- Holds down the arch of a leaf spring on a knife's handle, while letting the spring rock.
- Stack at this point, from inside out: brass liner 1 mm, wood 3 mm, a gap of 0.5 mm, leaf 1.2 mm. All holes are 1.5 mm.
- The liner's hole is countersunk to 2.8 mm on the inside. A steel arm sweeps past that face with 0.05 mm to spare.
- The leaf presses a bolt 41.7 mm in front of this point with up to 20 N and bears on its tail 37 mm behind, so it lifts here with 20 × 78.7 / 37 = 43 N.
- Salt water; set by hand at the bench, 1,000 a year.

43 N on a 1.4 mm shank is only 28 MPa, so strength does not settle the material. Salt water and hand peening do: 316 stainless wire, cut to length and headed in place.

The shank has 0.1 mm of play in the holes. Inside, the end is peened into the liner's countersink and finishes flush, so the arm can pass. Outside, a low dome 2.8 mm across and 0.5 mm high bears on the leaf.

The grip is 5.7 mm: 1 + 3 + 0.5 + 1.2. That keeps the 0.5 mm gap under the arch, and the leaf can rock beneath the dome. Peened tight against the wood, it would flatten the arch and clamp the leaf. A shim under the leaf sets the gap while the rivet is headed.

The model, in CadQuery:

```python
"""Leaf rivet."""

import math

import cadquery as cq

LAYER = 2.6
LINER = 1
BOLSTER = 3
DIVIDER = 0.5
RIVET_D = 1.5
PIN_HEAD = 2.8
DOME = 0.5
PLAY = 0.1
LOCK = (-6.3, 0)
ENGAGE = 1.7
RESERVE = 0.1
COLLAR = 0.5  # thickness of the bolt's collar, on which the leaf presses
LEAF_T = 1.2
LEAF_TAIL = -85
LEAF_RIVET = (-48, 0)
INSIDE = DIVIDER / 2 + LAYER
OUTSIDE = INSIDE + LINER
LEAF_Z, LEAF_RISE = OUTSIDE + BOLSTER, ENGAGE + RESERVE + COLLAR  # the leaf's tail from the middle of the handle, and its tip above that while the bolt rides on the arm
LEAF_R = (LOCK[0] - LEAF_TAIL) ** 2 / (2 * LEAF_RISE)
LEAF_ARCH = (LEAF_RIVET[0] - LEAF_TAIL) ** 2 / (2 * LEAF_R)
d = RIVET_D - PLAY
grip = LEAF_Z + LEAF_ARCH + LEAF_T - INSIDE
head = PIN_HEAD

r, h, sink = d / 2, head / 2, (head - d) / 2
dome_r = (h**2 + DOME**2) / (2 * DOME)
dome_mid = (h / 2, grip + DOME - dome_r + math.sqrt(dome_r**2 - (h / 2) ** 2))

result = (
    cq.Workplane("XZ")
    .moveTo(0, 0)
    .lineTo(h, 0)
    .lineTo(r, sink)
    .lineTo(r, grip)
    .lineTo(h, grip)
    .threePointArc(dome_mid, (0, grip + DOME))
    .close()
    .revolve(360, (0, 0, 0), (0, 1, 0))
)
```
